- The part: the left and right keys of a computer mouse, pearl white.
- Datum: nose tip at desk level; x back, y across, z up, in mm.
- Switches: buttons at (19.5, ±15.5), tops at z 14.9. Each takes 0.75 N, clicks after 0.4 and bottoms after 0.9.
- Wanted at the finger: 0.5 to 1.2 N, with the key returning by itself.
- Palm cover: its visible edge crosses the middle at x 39.5. Hidden beneath it are seats at z 24.6, cross-shaped pins 3.4 across at (63, ±13), and 1.8 pegs at x 62 and 70 that can clamp a layer against the seats. Free room ends at x 74.
- Side guides: fixed ribs 0.9 thick and 4.6 long at (13.2, ±5.35). They hang from a fixed frame under the trim strip. Its underside, 3.1 below the keys' top curve carried across, can stop the keys' rise.
- Wheel encoder, under the right key: 8 across, round on top about an axis at x 21.5, z 16.5, from y 7 to 12.1.
- Base: its rim runs 0.1 below the seam line. Under the keys it falls away to 0.7 below that line, behind an outer edge 0.3 wide, so that the keys can sink in.
- A trim strip about 13.5 wide runs between the keys.
- Board top at z 7.5. A careless press reaches 30 N.
- 300,000 a year.

A hinge at the visible edge would leave the rear of each key with almost no lever. I carry the plate on under the palm cover as a tongue 2 mm thick and put the hinge at x 55.

Each key hangs there on a leaf 12 mm wide, thinned to 1.1 mm. The click takes about 32 N·mm, of which the leaf adds 5.5. That is 0.6 N at the tip and 0.9 N over the switch, but it passes 1.2 N on roughly the last 10 mm. The leaf and the switch lift the key, so no spring is needed.

One ABS moulding, painted, gives both keys and keeps them aligned. Its 3.6 mm holes fit over the pins, and two 2 mm holes take the pegs. Ribs 0.9 mm thick stiffen each key from plunger to leaf. A channel 1.3 mm wide runs on each side guide. A post under each key, 0.8 mm above the board, catches hard presses.

The part in CadQuery (millimetres):

```python
"""Key plate."""

import math
import cadquery as cq

RIM = [(0, 0, 5, 1.5), (1, 10.5, 5, 2), (4, 18, 5.2, 2.5), (10, 23.5, 5.6, 3.5), (20, 26.5, 6.1, 4), (32, 27.5, 6.4, 4.5), (44, 27.5, 6.2, 4.5),
       (56, 27, 5.4, 4), (68, 25.5, 4.4, 3.5), (78, 22, 3.7, 3.5), (85, 17, 3.5, 4), (89, 9, 3.7, 5), (90, 0, 3.8, 5.5)]
SEAM = [(-3, 7.2), (15, 12), (32, 18), (47, 21.8), (62, 19), (76, 13), (93, 8)]  # x, height of the seam
CROWN = [(0, 14), (12, 20.4), (25, 26.7), (40, 31.9), (55, 33.7), (72, 31), (90, 25.5)]  # x, height of the back
PEAK_X = 54  # highest point of the back
CAMBER = [(0, 57), (45, 68), (90, 80)]  # x, radius across the back
LEAN = 1  # the top leans in from the seam
WALL = 1.6
DRAFT = 0.6
SLOPE = math.tan(math.radians(DRAFT))
RUN = 0.2
STRIP_ENDS = [(10.2, 6.1, 4), (77.5, 5.1, 6)]  # front and rear: centre, radius, flare of the sides in degrees
RECESS = 1.2
GAP, GAP_EDGE = 0.3, 0.3  # half of the gaps round the keys and the strip; radius of their edges
KEY_BACK, KEY_R = 39.2, 65  # the arc that parts the keys from the palm
KEY_LIFT = 1.2  # the keys' edge over the seam
TONGUE_Z, TONGUE_T, LEAF_T = 22.6, 2, 1.1
LEAF_X, LEAF_L, LEAF_Y, LEAF_W = 55, 8, 14, 12
BAR_L, TAIL_W, TAIL_END = 8, 10, 73  # the tongue's cross bar and tail
BAR_X = LEAF_X + (LEAF_L + BAR_L) / 2
PILOT_Y, PILOT_HOLE = 13, 3.6  # cross pins that square the key plate
FIN, FIN_H, POST_W = 0.9, 2, 3.4  # thin ribs, their height under the tongue, and their span in a cross post
SPINE_T = 1.9
KEEL_Y = 5.35
KEEL_H = 2.2
LUG_X, LUG_L, LUG_Y, LUG_W, LUG_T = 13.2, 4.6, 3.8, 4.2, 1.4  # each key's lug: its channel runs on the side guide, its top stops under the frame below the strip
LUG_GAP = 0.4  # the keys rest on their switches, this far under the stop
LUG_DEPTH = RECESS + SPINE_T + LUG_GAP
HEEL_X, HEEL_Y, HEEL_GAP = 32.6, 10, 0.8  # posts that land on the board before a hard press overstrains the leaves
PEG_HOLE = 2
BOARD_Z, BOARD_T = 5.9, 1.6
BOARD_TOP = BOARD_Z + BOARD_T
STAKES = [(6.6, BOARD_TOP), (62, TONGUE_Z), (70, TONGUE_Z)]  # pegs: x, height of the underside that the head grips; this part takes the last two
SWITCH_FREE = 7.4
KEY_X, KEY_Y = 19.5, 15.5  # where the keys press their switches
WHEEL_X = 21.5
WHEEL_Z = 16.5
ENCODER_Y, ENCODER_T, ENCODER_R = 7, 5.1, 4


def profile(rows):
    """A size as a smooth function of x."""
    line = cq.Edge.makeSpline([cq.Vector(x, z) for x, z in rows], parameters=[x for x, z in rows])
    return lambda x: line.positionAt(x, mode="parameter").y


seam, crown, camber = profile(SEAM), profile(CROWN), profile(CAMBER)


def rim(k, inset):
    """Point k of the outline, moved inward."""
    ahead, behind = (cq.Vector(*RIM[i][:2]) for i in (min(k + 1, len(RIM) - 1), max(k - 1, 0)))
    along = (ahead - behind).normalized() if RIM[k][1] else cq.Vector(0, -1 if k else 1)
    return cq.Vector(*RIM[k][:2]) + cq.Vector(along.y, -along.x) * inset


def ring(half):
    """A closed curve through points of the right half and their mirror images."""
    points = [*half, *(cq.Vector(p.x, -p.y, p.z) for p in half[-2:0:-1])]
    return cq.Wire.assembleEdges([cq.Edge.makeSpline(points, periodic=True, parameters=list(range(len(points) + 1)))])


def skin(rows, z):
    """A solid lofted through rings, and carried on straight from the first to the height z."""
    rings, end = [ring(row) for row in rows], ring([cq.Vector(p.x, p.y, z) for p in rows[0]])
    lofts = [cq.Solid.makeLoft(rings), cq.Solid.makeLoft([rings[0], end], True)]
    sides = [f for loft in lofts for f in loft.Faces() if f.geomType() != "PLANE"]
    caps = [cq.Face.makeFromWires(rings[-1]), cq.Face.makeFromWires(end)]
    return cq.Solid.makeSolid(cq.Shell.makeShell(sides + caps))


def dome(inset=0):
    """The top's form, from the seam over the shoulder to the peak."""
    def point(k, angle):
        x, _, full, _ = RIM[k]
        c, s = math.cos(math.radians(angle)), math.sin(math.radians(angle))
        out, up = (v / (c**full + s**full) ** (1 / full) for v in (c, s))
        p = cq.Vector(PEAK_X, 0) * (1 - out) + rim(k, inset + LEAN * up) * out
        roof = crown(p.x) - p.y**2 / (2 * camber(p.x)) - inset
        return cq.Vector(p.x, p.y, (seam(x) - 0.5) * (1 - up) + roof * up if angle < 85 else crown(PEAK_X) - inset)

    rows = [[point(k, a) for k in range(len(RIM))] for a in (0, 10, 20, 29, 37, 45, 53, 61, 69, 77, 84, 89)]
    return cq.Workplane(obj=skin(rows, -5))


top = dome()


def below(lift):
    """All that lies under the seam, lifted by so much."""
    return (
        cq.Workplane("XZ")
        .spline([(x, z + lift) for x, z in SEAM], parameters=[x for x, z in SEAM])
        .lineTo(130, SEAM[-1][1] + lift)
        .lineTo(130, -30)
        .lineTo(-40, -30)
        .lineTo(-40, SEAM[0][1] + lift)
        .close()
        .extrude(60, both=True)
    )


def band(grow):
    """The strip's outline, drawn up through the whole height."""
    (x0, r0, a0), (x1, r1, a1) = STRIP_ENDS
    r0, r1 = r0 + grow, r1 + grow
    s0, c0 = math.sin(math.radians(a0)), math.cos(math.radians(a0))
    s1, c1 = math.sin(math.radians(a1)), math.cos(math.radians(a1))
    return (
        cq.Workplane("XY", origin=(0, 0, -2))
        .moveTo(x0 - r0 * s0, -r0 * c0)
        .threePointArc((x0 - r0, 0), (x0 - r0 * s0, r0 * c0))
        .spline([(x1 + r1 * s1, r1 * c1)], tangents=[(c0, s0), (c1, -s1)], includeCurrent=True)
        .threePointArc((x1 + r1, 0), (x1 + r1 * s1, -r1 * c1))
        .spline([(x0 - r0 * s0, -r0 * c0)], tangents=[(-c1, -s1), (-c0, s0)], includeCurrent=True)
        .close()
        .extrude(44)
    )


def key_zone(grow):
    """All that lies before the gap behind the keys; the gap opens upward with the draft."""
    flare = math.copysign(22 * SLOPE, grow)
    return cq.Workplane(obj=cq.Solid.makeCone(KEY_R + grow - flare, KEY_R + grow + flare, 44, cq.Vector(KEY_BACK - KEY_R, 0, -2)))


def sunk(depth):
    return top.translate((0, 0, -depth))


def gap_edges(part, count):
    """The edges along the gaps, of the part's largest curved faces."""
    backs = sorted(part.faces("%BSPLINE").vals(), key=lambda f: f.Area())[-count:]
    middles = [(e, e.positionAt(0.5)) for f in backs for e in f.Edges()]
    return [e for e, p in middles if p.z > seam(p.x) + KEY_LIFT + 0.5 and abs(p.y) > 0.01]


def drafted(x, y, z, length, width, height):
    """A block on each side, from z up, that widens upward with the draft."""
    grow = 2 * height * SLOPE
    return (
        cq.Workplane("XY", origin=(x, y, z))
        .rect(length, width)
        .workplane(offset=height)
        .rect(length + grow, width + grow)
        .loft(ruled=True)
        .mirror("XZ", union=True)
    )


def cross_posts(x, y, z):
    """A post of two crossed ribs on each side, from z up past the shell."""
    return drafted(x, y, z, POST_W, FIN, 35 - z).union(drafted(x, y, z, FIN, POST_W, 35 - z))


root = LEAF_X + LEAF_L / 2

# rear wall of each key, from the strip to the flank
inside = (
    cq.Workplane("XY", origin=(KEY_BACK - 2, 0, TONGUE_Z))
    .box(12, 60, 9, centered=(True, True, False))
    .cut(key_zone(-GAP - WALL))
    .cut(band(GAP + 0.1))
)
inside = inside.union(cross_posts(KEY_X, KEY_Y, BOARD_TOP + SWITCH_FREE))  # plungers
inside = inside.union(cross_posts(HEEL_X, HEEL_Y, BOARD_TOP + HEEL_GAP))
lugs = drafted(LUG_X, LUG_Y + LUG_W / 2, WHEEL_Z - 7, LUG_L, LUG_W, 15).cut(sunk(LUG_DEPTH + KEEL_H + LUG_T))
inside = inside.union(lugs).intersect(sunk(WALL / 2))

# stiffen each key from its plunger to its leaf
rib_l = LEAF_X - LEAF_L / 2 - KEY_X
behind_keys = (
    cq.Workplane("XY", origin=(LEAF_X, 0, TONGUE_Z + TONGUE_T / 2))
    .circle(30)
    .extrude(20)
    .cut(key_zone(-GAP - WALL / 2))
)
ribs = (
    drafted(KEY_X + rib_l / 2, KEY_Y, TONGUE_Z - FIN_H, rib_l, FIN, 10)
    .intersect(sunk(WALL / 2))
    .cut(behind_keys)
)

plate = (
    top.cut(dome(WALL))
    .cut(below(KEY_LIFT))
    .union(inside)
    .intersect(key_zone(-GAP))
    .cut(band(GAP).cut(sunk(LUG_DEPTH)))
)
# the lugs' channels
channels = drafted(LUG_X, KEEL_Y, WHEEL_Z - 4, LUG_L + 1, FIN + 2 * RUN, 8).cut(sunk(LUG_DEPTH + KEEL_H))
plate = plate.cut(channels)
plate = plate.cut(cq.Workplane("XY").box(20, 2 * GAP + 0.2, 60))  # parts the two keys
plate = plate.newObject(gap_edges(plate, 2)).fillet(GAP_EDGE)
# room over the encoder
plate = plate.cut(
    cq.Workplane("XZ", origin=(WHEEL_X, ENCODER_Y + ENCODER_T - 1, WHEEL_Z))
    .circle(ENCODER_R + 1.15)
    .extrude(1.5, both=True)
)

leaf_in, leaf_out = LEAF_Y - LEAF_W / 2, LEAF_Y + LEAF_W / 2
bar_end = BAR_X + BAR_L / 2
tongue = (
    cq.Workplane("XY", origin=(0, 0, TONGUE_Z))
    .polyline([
        (root - 30, leaf_in), (root, leaf_in), (root, -leaf_in), (root - 30, -leaf_in),
        (root - 30, -leaf_out), (bar_end, -leaf_out), (bar_end, -TAIL_W / 2), (TAIL_END, -TAIL_W / 2),
        (TAIL_END, TAIL_W / 2), (bar_end, TAIL_W / 2), (bar_end, leaf_out), (root - 30, leaf_out),
    ])
    .close()
    .extrude(TONGUE_T)
    .edges("|Z")
    .filter(lambda e: e.Center().x > root - 1)
    .fillet(2.5)
    .cut(
        cq.Workplane("XY", origin=(KEY_BACK - KEY_R, 0, TONGUE_Z))
        .circle(KEY_R - GAP - WALL / 2)
        .extrude(TONGUE_T)
    )
    .cut(
        cq.Workplane("XY", origin=(0, 0, TONGUE_Z))
        .pushPoints([(x, 0) for x, z in STAKES[1:]])
        .circle(PEG_HOLE / 2)
        .extrude(TONGUE_T)
    )
    .cut(
        cq.Workplane("XY", origin=(0, 0, TONGUE_Z))
        .pushPoints([(BAR_X, -PILOT_Y), (BAR_X, PILOT_Y)])
        .circle(PILOT_HOLE / 2)
        .extrude(TONGUE_T)
    )
)


def at_key_wall(edge):
    """Whether an edge lies where the tongue's top meets the keys' rear walls."""
    p = edge.positionAt(0.5)
    return abs(p.z - TONGUE_Z - TONGUE_T) < 0.01 and KEY_BACK - 3 < p.x < KEY_BACK


plate = plate.union(tongue).edges().filter(at_key_wall).fillet(WALL / 2)
plate = plate.union(ribs)
# thins the leaves
plate = plate.cut(
    cq.Workplane("XZ", origin=(LEAF_X, LEAF_Y, TONGUE_Z + LEAF_T))
    .polyline([(1.5 - LEAF_L / 2, 0), (LEAF_L / 2 - 1.5, 0), (LEAF_L / 2, TONGUE_T - LEAF_T), (-LEAF_L / 2, TONGUE_T - LEAF_T)])
    .close()
    .extrude(LEAF_W / 2 + 2, both=True)
    .mirror("XZ", union=True)
)

result = plate
```
